- Holds a small worm gearmotor at a set distance from a steel plate. One motor stands on the plate and turns a stick feeder; another hangs below it and swings a blade.
- Datum: the output shaft's axis, on the gearbox's front face.
- The 6 mm shaft passes through the part. Four M3 threads in the gearbox lie at -9 and 24 mm along the plate, each 9 mm above and below the axis.
- The gearbox with its sensor reaches 29 mm behind the datum.
- The plate is 75 mm from the axis. It has two M4 nuts, 35 mm behind the datum, at -10 and 26 mm.
- Torque: 1 N m in use, 2.5 N m when stalled.
- Sugar dust and damp air.
- 400 a year.

An angle folded from 2 mm DC01 steel does this with one bend. The upright face is 58 mm wide and 93 mm high, and the gearbox sits flat against it with four 3.4 mm holes. The shaft has an 8 mm hole to itself, so the screws alone set its position.

The foot runs back under the motor. Its screws come 6 mm behind the gearbox's sensor, where a driver reaches them straight on.

A stalled motor puts 2.5 N m on two screws 36 mm apart, or 69 N each. At the fold, half the foot's width then sees about 120 MPa. Thinner sheet of 1.5 mm would be above 200, too near yielding for this steel.

Standing and hanging motors use the same piece, since nothing in it depends on which way is up. Zinc plating keeps off the damp.

CAD program (FreeCAD, mm):

```python
"""Tall bracket, drawn from the brief's datum: z runs along the output shaft, away from the gearbox, and the foot lies toward -y."""

import FreeCAD as App
import Part
from FreeCAD import Vector
import math

SHEET = 2
BEND = 2  # inside radius
CLEAR = {2.5: 2.9, 3: 3.4, 4: 4.5, 5: 5.5, 6: 6.6, 8: 9}  # ISO 273 clearance holes
WORM_HOLES = [(x, y) for x in (-9, 24) for y in (-9, 9)]
BRACKET_TALL = 75
BRACKET_FEET = [(-10, -35), (26, -35)]


def side(y, z):
    """A point of the section, on the bracket's left edge."""
    return Vector(-22, y, z)


def line(a, b):
    return Part.LineSegment(a, b).toShape()


def bend(start, centre, radius, end):
    """A quarter turn around the upper left of its centre."""
    leg = radius * math.sqrt(0.5)
    return Part.Arc(start, centre + Vector(0, -leg, leg), end).toShape()


high = BRACKET_TALL
outer = BEND + SHEET
yc, zc = -high + outer, SHEET - outer
centre = side(yc, zc)

# The section of the sheet
a = side(18, SHEET)
b = side(yc, SHEET)
c = side(-high, zc)
d = side(-high, -44)
e = side(-high + SHEET, -44)
f = side(-high + SHEET, zc)
g = side(yc, 0)
h = side(18, 0)
section = Part.Wire([
    line(a, b),
    bend(b, centre, outer, c),
    line(c, d),
    line(d, e),
    line(e, f),
    bend(f, centre, BEND, g),
    line(g, h),
    line(h, a),
])
sheet = Part.Face(section).extrude(Vector(58, 0, 0))

holes = [Part.makeCylinder(8 / 2, SHEET)]
holes += [Part.makeCylinder(CLEAR[3] / 2, SHEET, Vector(x, y, 0)) for x, y in WORM_HOLES]
holes += [Part.makeCylinder(CLEAR[4] / 2, SHEET, Vector(x, -high, z), Vector(0, 1, 0)) for x, z in BRACKET_FEET]

result = sheet.cut(holes)
Part.show(result)
```
